The body-side half of a toy robot's leg. It hangs the leg from the hip and swings it over a shoe.

Heights are from the floor; depths run from the leg's seam toward the body.
- Hip axis at 74. Bearing: a 13.24 bore from 6.7 to 9.3 deep, then about 12.6 from 13 to 15.3.
- Drive lever: a 12.34 socket from 15.5 to 19 deep, two keys 2.4 wide and 2.9 high, a screw 3.3 above the axis.
- A 5.9 x 4.5 plug passes through the hip.
- Two 2 mm rods enter the thigh 7.7 fore and aft of the axis and 5 below it; the leg swings 11.5° each way about them.
- Outer half: screws at 74 high, 11 fore and aft; 4.4 bosses at 38 high, 13.9 fore and aft, ending 4 short of the seam. All screws are thread-forming, 2.3 x 8.
- Ankle: a 6 mm pin at 22 high, cemented in. The shoe's instep reaches 19.3 deep and 22.5 fore and aft; its heel reaches 33.6 aft at 23 high, and 28 aft at its top, 26.3 high.
- 70 N sideways at the ankle. 200,000 a year.

The side pull decides the hip: 70 N × 52 mm = 3,640 N·mm. The plug wants as large a bore as possible, so I make the journal 13 mm across with a 9.3 bore that widens by draft to 9.75 at the bearing's face. That gives 25 MPa, against about 42 at yield for ABS. The journal is moulded in one with the half leg, so there is no joint at its root. It runs on inside the thigh, where two ribs lead the load down the leg.

Past the first bearing it steps down to a drafted length that ends at 12.2. The end has two notches for the lever's keys and a screw boss in the top of the bore, with the plug's way below it.

The thigh's inner face is flat at 6.5, just clear of the bearing. Two curved slots, 2.8 wide, let the rods through over the full swing. The skirt widens over the instep, and its hem is thinned by 1.3 mm inside, fore and aft, for the heel.

CAD program (build123d, mm):

```python
"""Leg inner. Y is the height from the floor, Z the depth from the seam toward the body, and X runs fore and aft. HIP_Z and ANKLE_Z are heights, and so lie along Y."""

import math
from bisect import bisect
from itertools import accumulate
from build123d import *

def mirrored(half):
    """A whole outline from its right half, listed from the bottom upward."""
    return [*half, *((-p[0], *p[1:]) for p in reversed(half) if p[0])]


def corners(points):
    return [(x, y, CORNER) for x, y in points]


def centred(rows):
    return [(y, -half, half, depth, n) for y, half, depth, n in rows]


CORNER = True
WALL, RIB = 1.8, 1.3
DRAFT, RIB_DRAFT, PIN_DRAFT, SKIN_DRAFT = 1.0, 0.7, 0.6, 2.0
PLAY = 0.2  # a side, between moulded pieces
SLIP = 0.1  # on the diameter, where a piece is screwed or cemented in its seat
PILOT_D = 1.85
CLEAR_D = 2.6
BOSS_D = 4.4
WELL_D, TUBE_D, WELL_FLOOR, SPIGOT = 4.9, 7.2, 1.4, 1.0
LONG_PILOT = 7.2
LEG_X, ANKLE_Z, HIP_Z = 33, 22, 74
HIP_SWING = 10
LEVER_THICK = 3
SOCKET_DEEP = 3.5
HIP_BALL_X = 16
STOP_SPARE = 1.5  # the crank sets the swing; the stops stand this many degrees beyond it, against rough play
HIP_D = 13
HIP_END_D = 12.2
HIP_STEP = 9.3
HIP_BORE = 9.3
HIP_SCREW = 3.3
HIP_KEY = (2.4, 2.9)
HIP_RIBS = (2.6, 55, 79.5)  # in the thigh: inner face, foot and top
LINK_Y = 7.7
LINK_DROP = 5
LINK_D = 2
THIGH = centred([(57, 12.3, 12.3, 2.4), (63, 12.6, 12.9, 2.4), (71, 12.3, 13.6, 2.4), (77, 10.6, 12.2, 2.4), (81.3, 7.5, 9, 2.4), (83.4, 3.4, 4.5, 2.4)])
THIGH_FLAT = 6.5
THIGH_INSIDE = [(y, x0, x1, min(depth, THIGH_FLAT), 4.4) for y, x0, x1, depth, n in THIGH]
KNEE = centred([(46, 13.8, 14, 2.3), (50, 14.5, 15, 2.3), (56.5, 14.7, 15.3, 2.3), (60, 14, 14.4, 2.3), (63.5, 11.2, 11.4, 2.3)])
KNEE_INSIDE = [(*row[:3], depth, 3) for row, depth in zip(KNEE, (14, 14.4, 13.4, 10.8, 6.3))]
SHIN = centred([(7, 24, 24, 3.4), (16, 24.8, 25, 3.3), (25.5, 24.6, 24.6, 2.9), (33.8, 22.8, 23, 2.5), (43, 19, 19.4, 2.3), (50, 14.8, 15.3, 2.3), (53.5, 11.8, 11.4, 2.3)])
SKIRT = mirrored([(10.3, 9, CORNER), (13, 16.8), (17.5, 25.4), (27, 37.7, CORNER), (27, 95, CORNER)])
CUFF, CUFF_RISE = [(8.4, 5, CORNER), (30, 5, CORNER), (30, 50, CORNER), (20, 42), (14, 32), (10.3, 20)], 0.7
HEM_REBATE, REBATE_DEEP = corners([(21, 26), (26, 32.8), (19.5, 31.5), (17.3, 28.4)]), 1.3  # behind the cuff, so that the hem clears the heel up to the hip's stop
SHIN_DASHES = [corners([(x, y + 1.5), (x + 3.4, y), (x + 3.9, y + 1), (x + 0.5, y + 2.5)]) for x, y in ((10.2, 37.4), (9.2, 33.8))]
KNEE_PAD, KNEE_RISE = (56, 8.5, 4.8), 0.6  # height, half length and half height
SHIN_PANEL, PANEL_RISE = mirrored(corners([(7.8, 24), (6.5, 52)])), 0.35
LUG_X, LUG_D, LUG_SEAT = 11, 8, 2.6
SHIN_SCREW, SHIN_JOINT = (13.9, 38), 4
DISC_D = 18
DISC_SEAT = 25.2
DISC_PIN_D = 6
ANKLE_BOSS = 19.7


def tan(angle):
    return math.tan(math.radians(angle))


def polar(radius, angle):
    return radius * math.cos(math.radians(angle)), radius * math.sin(math.radians(angle))


def rectangle(x0, x1, y0, y1):
    return [(x0, y0, CORNER), (x1, y0, CORNER), (x1, y1, CORNER), (x0, y1, CORNER)]


def contour(points, inset=0.0, z=0.0, radius=0.0):
    """A closed anticlockwise curve through points, moved inward by inset; it is smooth except at each CORNER."""
    flat, spots = [Vector(*p[:2]) for p in points], []
    for a, b, c in zip([flat[-1], *flat], flat, [*flat[1:], flat[0]]):
        u, v = (b - a).normalized(), (c - b).normalized()
        reach = 1 + u.dot(v) if points[len(spots)][2:] else (u + v).length
        spots.append(b + Vector(-u.Y - v.Y, u.X + v.X) * (inset / reach) + Vector(0, 0, z))
    steps = [(b - a).length for a, b in zip(flat, [*flat[1:], flat[0]])]
    breaks = [k for k, p in enumerate(points) if p[2:]]
    if not breaks:
        return Wire([Edge.make_spline(spots, periodic=True, parameters=[0, *accumulate(steps)])])
    edges = []
    for a, b in zip(breaks, [*breaks[1:], breaks[0] + len(points)]):
        run = (spots * 2)[a:b + 1]
        edges.append(Edge.make_line(*run) if len(run) == 2 else Edge.make_spline(run, parameters=[0, *accumulate((steps * 2)[a:b])]))
    if radius:
        face = Face(Wire(edges))
        return face.fillet_2d(radius - inset, face.vertices()).outer_wire()
    return Wire(edges)


def prism(points, z0, z1, draft=DRAFT, inset=0.0, radius=0.0):
    """An outline drawn at z0 and extruded to z1; it narrows on the way by draft, or widens if that is negative."""
    return Solid.make_loft([contour(points, inset, z0, radius), contour(points, inset + abs(z1 - z0) * tan(draft), z1, radius)], ruled=True)


def rib(x0, x1, y0, y1, tip, root):
    """A rib, lug or pocket with these sizes at its tip, drafted toward its root."""
    return prism(rectangle(x0, x1, y0, y1), tip, root, -RIB_DRAFT)


def post(x, y, d, tip, root, draft=RIB_DRAFT):
    """A round boss or cored hole of diameter d at its tip, drafted toward its root."""
    length, place = abs(root - tip), Plane((x, y, tip), x_dir=(0.8, 0.6, 0), z_dir=(0, 0, root - tip))
    return Solid.make_cone(d / 2, d / 2 + length * tan(draft), length, place) if draft else Solid.make_cylinder(d / 2, length, place)


def box(x0, x1, y0, y1, z0, z1):
    return Solid.make_box(x1 - x0, y1 - y0, z1 - z0, Plane((x0, y0, z0)))


def turned(profile, axis=Axis.Z):
    """A solid of revolution from (radius, height) corners."""
    face = Face(Wire.make_polygon([(r, 0, h) for r, h in profile]))
    return Plane(axis.position, z_dir=axis.direction) * Solid.revolve(face, 360, Axis.Z)


def between(rows, at):
    """The row at any station, on curves that pass through the given rows and never overshoot them."""
    at = min(max(at, rows[0][0]), rows[-1][0])
    k = min(bisect([r[0] for r in rows], at), len(rows) - 1) - 1
    h, out = rows[k + 1][0] - rows[k][0], [at]
    t = (at - rows[k][0]) / h
    for i in range(1, len(rows[0])):
        rates = [(b[i] - a[i]) / (b[0] - a[0]) for a, b in zip(rows, rows[1:])]
        slopes = [rates[0], *(2 * p * q / (p + q) if p * q > 0 else 0 for p, q in zip(rates, rates[1:])), rates[-1]]
        out.append((1 + 2 * t) * (1 - t) ** 2 * rows[k][i] + t * (1 - t) ** 2 * h * slopes[k] + t * t * (3 - 2 * t) * rows[k + 1][i] + t * t * (t - 1) * h * slopes[k + 1])
    return out


def stations(rows, grow, shut):
    """Rows at even steps along the skin, which is moved out by grow. Below 0 that gives the room inside: it stops a wall short of the shut ends."""
    first, last = rows[0][0] - min(grow, 0) * shut[0], rows[-1][0] + min(grow, 0) * shut[1]
    fine = []
    for k in range(121):
        at = first + (last - first) * k / 120
        near = [(between(rows, at + grow * math.sin(a / 4)), grow * math.cos(a / 4)) for a in (range(-6, 7) if grow else [0])]
        low, high = (min, max) if grow > 0 else (max, min)
        fine.append((at, low(r[1] - g for r, g in near), high(r[2] + g for r, g in near), high(r[3] + g for r, g in near), *between(rows, at)[4:]))
    run = [0, *accumulate(math.hypot(b[0] - a[0], max(abs(b[i] - a[i]) for i in (1, 2, 3))) for a, b in zip(fine, fine[1:]))]
    count = min(max(round(run[-1] / 3.5), 7), 16)
    return [between([(s, *r) for s, r in zip(run, fine)], run[-1] * k / count)[1:] for k in range(count + 1)]


def squircle(angle, n):
    """A point of the unit outline whose fullness is n: 2 is a circle, 4 nearly a square."""
    c, s = math.cos(angle), math.sin(angle)
    r = (abs(c) ** n + abs(s) ** n) ** (-1 / n)
    return r * c, r * s


def bulge(rows, grow=0.0, shut=(True, True)):
    """Half of a limb along Y, rising from the parting plane toward +Z, through rows (y, x0, x1, depth, n). Flanks and ends lean in, for draft."""
    laid, base, wires = stations(rows, grow, shut), -0.5 - abs(grow) / 3, []
    for y, x0, x1, depth, n in laid:
        tilt = tan(SKIN_DRAFT) * (1 - 2 * (y - laid[0][0]) / (laid[-1][0] - laid[0][0]))
        half, high = (x1 - x0) / 2, depth - base
        lean = min(tan(SKIN_DRAFT) * high, half / 3)
        arch = [squircle(math.pi * k / 14, n) for k in range(15)]
        points = [Vector(x0 + half + u * (half - lean * v), y + tilt * (base + v * high), base + v * high) for u, v in arch]
        ways = [Vector(-lean, way * tilt * high, way * high) * (math.pi / 14) for way in (1, -1)]
        wires.append(Wire([Edge.make_spline(points, ways, parameters=list(range(15)), scale=False), Edge.make_line(points[-1], points[0])]))
    return Solid.make_loft(wires)


UNDER = box(-200, 200, -200, 200, -50, 0)  # all that lies beyond the parting plane
STOCK = box(-100, 100, -100, 150, -20, -0.2)  # what bosses that reach across the parting are cut from


def pilot(x, y, joint, end):
    return post(x, y, PILOT_D, joint - math.copysign(0.3, end - joint), end, -PIN_DRAFT)


def tube(x, y, joint, root=45):
    """The column round a screw's well. It meets its boss at -joint, and takes the boss's tip as a spigot."""
    return post(x, y, TUBE_D, -joint - SPIGOT, root)


def well(x, y, joint):
    bore = post(x, y, WELL_D, WELL_FLOOR - joint, 50).fuse(post(x, y, CLEAR_D, -joint - 0.5, 2 - joint, 0))
    return bore.fuse(post(x, y, BOSS_D + 0.2, -joint, -joint - 2, 4))


def both(solid):
    return [solid, solid.mirror(Plane.YZ)]


def oval(x, y, a, b):
    return [(x + polar(a, 30 * k)[0], y + polar(b, 30 * k)[1]) for k in range(12)]


HIP_TIP = LEG_X - HIP_BALL_X - LEVER_THICK / 2 + SOCKET_DEEP


def hip_radius(at):
    """Of the journal's drafted inner length."""
    return HIP_END_D / 2 + (HIP_TIP - at) * tan(DRAFT)


def leg_room(outer, wall=WALL):
    with BuildPart() as room:
        add(bulge(SHIN, -wall, (False, False)))
        add(both(bulge(SHIN, REBATE_DEEP - wall, (False, False)) & prism(HEM_REBATE, -1, 30, inset=wall - WALL)))
        add(bulge(KNEE if outer else KNEE_INSIDE, -wall, (False, False)))
        add(bulge(THIGH if outer else THIGH_INSIDE, -wall, (False, True)))
        add(UNDER)
    return room.part


def leg_half(outer, inside):
    with BuildPart() as hollow:
        add(leg_room(outer))
        add([post(0, ANKLE_Z, DISC_PIN_D + 2.8, ANKLE_BOSS, 30), *inside], mode=Mode.SUBTRACT)
    with BuildPart() as half:
        add(bulge(SHIN))
        raised = [prism(outline, 30, -1, -RIB_DRAFT) for outline in (CUFF, *(SHIN_DASHES if outer else []))]
        add([bulge(SHIN, CUFF_RISE) & patch for pair in map(both, raised) for patch in pair])
        add(prism(SKIRT, -1, 30), mode=Mode.INTERSECT)
        add(post(0, ANKLE_Z, DISC_D, DISC_SEAT, ANKLE_BOSS + 2))
        add(bulge(KNEE if outer else KNEE_INSIDE))
        add(bulge(THIGH if outer else THIGH_INSIDE))
        if outer:
            add(bulge(SHIN, PANEL_RISE) & prism(SHIN_PANEL, 30, 10, -RIB_DRAFT))
            add(bulge(KNEE, KNEE_RISE) & prism(oval(0, *KNEE_PAD), 20, 5, -DRAFT))
        add(both(post(LUG_X, HIP_Z, LUG_D, THIGH_FLAT - 0.3 if not outer else LUG_SEAT + 1, -0.4)))
        add(STOCK)
        add(hollow.part, mode=Mode.SUBTRACT)
        add(post(0, ANKLE_Z, DISC_PIN_D + SLIP, ANKLE_BOSS - 1, 30, 0), mode=Mode.SUBTRACT)
    return half.part


def key_notches(start, grow=0.0):
    """In the journal's tip, for the hip lever's keys."""
    half = (HIP_KEY[0] + SLIP) / 2 + grow
    return both(rib(start, HIP_D, HIP_Z - half, HIP_Z + half, HIP_TIP - HIP_KEY[1] - PLAY - grow, HIP_TIP + 1))


reach, middle, swing = math.hypot(LINK_Y, LINK_DROP), math.degrees(math.atan2(-LINK_DROP, LINK_Y)), HIP_SWING + STOP_SPARE
(side, foot, top), root = HIP_RIBS, THIGH_FLAT - 0.8
with BuildPart() as leg:
    # the hip journal runs on inside the thigh, where two ribs lead its load down the leg
    add(leg_half(False, [*both(tube(*SHIN_SCREW, SHIN_JOINT)), *both(post(LUG_X, HIP_Z, 5, 0, 10)), post(0, HIP_Z, HIP_D - 0.4, -1, 10), *both(rib(side, side + RIB, foot, top, -3, 15))]))
    add([*both(well(*SHIN_SCREW, SHIN_JOINT)), *both(pilot(LUG_X, HIP_Z, 0, 8))], mode=Mode.SUBTRACT)
    add(Pos(0, HIP_Z) * turned([(0, root), (HIP_D / 2 + 0.02, root), (HIP_D / 2 - 0.03, HIP_STEP), *((hip_radius(at), at) for at in (HIP_STEP + 0.4, HIP_TIP - 0.3)), (HIP_END_D / 2 - 0.3, HIP_TIP), (0, HIP_TIP)]))
    # the bore passes the motor's plug, under the boss of the lever's screw
    add(post(0, HIP_Z, HIP_BORE, HIP_TIP + 0.5, -4, DRAFT) - post(0, HIP_Z + HIP_SCREW, BOSS_D - PLAY, HIP_TIP - LONG_PILOT - 1.2, HIP_TIP + 1), mode=Mode.SUBTRACT)
    add([pilot(0, HIP_Z + HIP_SCREW, HIP_TIP, HIP_TIP - LONG_PILOT), *key_notches(HIP_BORE / 2 - 1)], mode=Mode.SUBTRACT)
    # the slots that the links swing in
    with BuildSketch(Plane((0, HIP_Z, 1))):
        with BuildLine(mode=Mode.PRIVATE) as arc:
            CenterArc((0, 0), reach, middle - swing, 2 * swing)
        SlotArc(arc.edge(), LINK_D + 0.8)
        mirror(about=Plane.YZ)
    extrude(amount=THIGH_FLAT, taper=DRAFT, mode=Mode.SUBTRACT)

result = leg.part
```
